- Cushions and seals one short edge of a door's window pane. Each cabinet has two panes with two short edges each: 1600 pieces a year.
- Pane: toughened glass, 274 × 324 × 5, 1.11 kg. The lower piece carries its 11 N.
- The pane stands midway between two flat steel faces 9 mm apart, which are screwed together over it.
- The visible opening is 250 × 300, so the steel laps the glass by 12 mm on every edge.
- Steel posts, 7.1 mm across, stand 3 mm outside the pane's edge; glass must not touch them. Each short edge has two, 160 mm apart, with open space between them.
- Strips on the long edges meet this one at the pane's corners, where no gap may show or leak.
- 5 to 40 °C, mild detergent, now and then traces of methane or hydrogen in air.

Glass between steel faces needs something soft on both sides and under its edge, so the part is a U-shaped channel of EPDM sponge. Its slot is 5 mm, the thickness of the pane.

Each wall is 3 mm thick, which makes the channel 11 mm across when free. Closed to 9 mm, each wall is squeezed to 2 mm, by a third, and seals against glass and steel. The 3 mm web fills the space to the posts and keeps the glass off them. The web is backed only at the two posts. If the pane stood on it there, its weight would press with at least 11 / (2 × 5 × 7.1) = 0.15 MPa, which is too much for soft sponge. But the squeezed walls hold the pane first: the lower piece's alone grip 2 × 9 × 265 = 4770 mm² of glass, and the weight shears them with only 11 / 4770 = 0.0023 MPa. At a shear modulus of about 0.05 MPa the pane sinks 2 × 0.0023 / 0.05 = 0.09 mm, so it stays well clear of the posts.

The walls grip 9 mm of the 12 mm lap, so the sponge stays 3 mm back from the visible opening.

The channel is bought as a profile and sawn to length. Both ends are cut at 45 degrees, from 280 mm at the web to 256 mm at the lips, so that the four strips close at the corners.

The model, in build123d:

```python
"""Short glazing. Mitred to one edge of the pane."""

from build123d import *

SIDES = (-1, 1)
WINDOW_W = 250
PANE = 5
PANE_LAP = 12
CHANNEL_WALL = 3
CHANNEL_WEB = 3
CHANNEL_GRIP = 9
PANE_W = WINDOW_W + 2 * PANE_LAP


def glazing_outline():
    """Section of the sponge channel, about the middle of the pane's edge."""
    outer, inner = PANE / 2 + CHANNEL_WALL, PANE / 2
    return [(CHANNEL_WEB, -outer), (CHANNEL_WEB, outer), (-CHANNEL_GRIP, outer), (-CHANNEL_GRIP, inner),
            (0, inner), (0, -inner), (-CHANNEL_GRIP, -inner), (-CHANNEL_GRIP, -outer)]


edge = PANE_W

with BuildPart() as channel:
    with BuildSketch(Plane.YZ):
        Polygon(*glazing_outline(), align=None)
    extrude(amount=edge, both=True)
    for s in SIDES:
        split(bisect_by=Plane((s * edge / 2, 0, 0), z_dir=(-s, 1, 0)))

result = channel.part
```
